The control cabinet of a scanning machine stands beside its ring-shaped base. One piece must tie the cabinet's two legs to the ring and stand on feet of its own. Sizes are from the ring's axis: y outward toward the cabinet, x across.

- Ring: underside 80 mm above the floor, 10 mm thick, with 9 mm holes at x −5, y 920 and 1,010. It ends at y 1,088.
- Screw heads 10 mm across hang below the ring at x ±15, y 1,075.
- Legs: 60 mm along x and 30 along y, centred on x 66, y 1,345 and 1,585. Each has two M6 threads, 30 mm apart along x, and stands level with the ring's underside.
- Two M12 levelling feet with 60 mm bases.
- Load: a 9 kg cabinet, and a 100 N push along x on a stop button 725 mm above the ring's underside.
- Ten a year.

Everything that this piece joins lies in one plane, so a flat plate will do: 10 mm 6061-T6, laser-cut, drilled and tapped.

- It lies under the ring and takes two M8 screws in its own threads, so no nuts are needed below.
- The neck is 60 mm wide. From y 1,000 on the plate widens to x 99, which brings it under the legs.
- The feet stand at y 1,630, 240 mm apart, on a bar 290 mm wide. They alone can't keep the cabinet from rocking: midway between them, its weight balances only 9 × 9.81 × 0.12 / 0.805 = 13 N at the button, 805 mm above the floor. A harder push lifts a foot, and the neck must hold the rest.
- If the feet gave no help at all, the push would twist the neck with 100 × 0.725 = 72.5 N m. The shear stress would be 72,500 / (0.299 × 60 × 10²) = 40 MPa, which is low for this alloy. Over the 242 mm from the ring to the first leg the plate, at most 129 mm wide, would twist by at least 72,500 × 242 / (26,000 × 41,000) = 0.016 rad, so the button gives by 12 mm or more and springs back.
- Two 13 mm holes clear the screw heads under the ring, so the plate lies flat.

The part in FreeCAD (millimetres):

```python
"""Outrigger. Reaches out from under the far end of the base ring and carries the cabinet's legs"""

import FreeCAD as App
import Part
from FreeCAD import Vector

PROFILE = 30
OUTER_POST_R = 1075
BASE_T = 10
CABINET_X, CABINET_Y = 178, 1465  # the cabinet's back wall and its middle; so far out, the mast that travels round the ring leaves room for a hand, ISO 13854
LEG_X = 120
LEG_Z = 112
OUTRIGGER_BOLTS = [(-5, 920), (-5, 1010)]
OUTRIGGER_FEET = [(-60, 1630), (180, 1630)]
CLEARANCE = {3: 3.4, 4: 4.5, 5: 5.5, 6: 6.6, 8: 9}


def slab(corners, z0, z1):
    """Extrudes a polygon of (x, y, corner radius) from z0 to z1."""
    points = [Vector(x, y, z0) for x, y, radius in corners]
    solid = Part.Face(Part.makePolygon(points + points[:1])).extrude(Vector(0, 0, z1 - z0))
    for x, y, radius in corners:
        middle = Vector(x, y, (z0 + z1) / 2)
        solid = solid.makeFillet(radius, [e for e in solid.Edges if e.CenterOfMass.distanceToPoint(middle) < 0.001])
    return solid


def rods(points, d, z0, z1):
    return [Part.makeCylinder(d / 2, z1 - z0, Vector(x, y, z0)) for x, y in points]


LEG_BORES = [(s * LEG_X, LEG_Z + k * PROFILE / 2) for s in (-1, 1) for k in (-1, 1)]
LEG_FEET = [(CABINET_X - z, CABINET_Y - x) for x, z in LEG_BORES]

plate = slab([(-30, 895, 8), (30, 895, 8), (30, 1000, 30), (99, 1150, 30), (99, 1570, 20), (205, 1605, 15), (205, 1655, 15), (-85, 1655, 15),
              (-85, 1605, 15), (-30, 1570, 20)], 0, BASE_T)
holes = rods(OUTRIGGER_BOLTS, 8, 0, BASE_T)
holes += rods(OUTRIGGER_FEET, 12, 0, BASE_T)
holes += rods(LEG_FEET, CLEARANCE[6], 0, BASE_T)
holes += rods([(k * PROFILE / 2, OUTER_POST_R) for k in (-1, 1)], 13, 0, BASE_T)  # clear of the screw heads under the ring

result = plate.cut(holes)
Part.show(result)
```
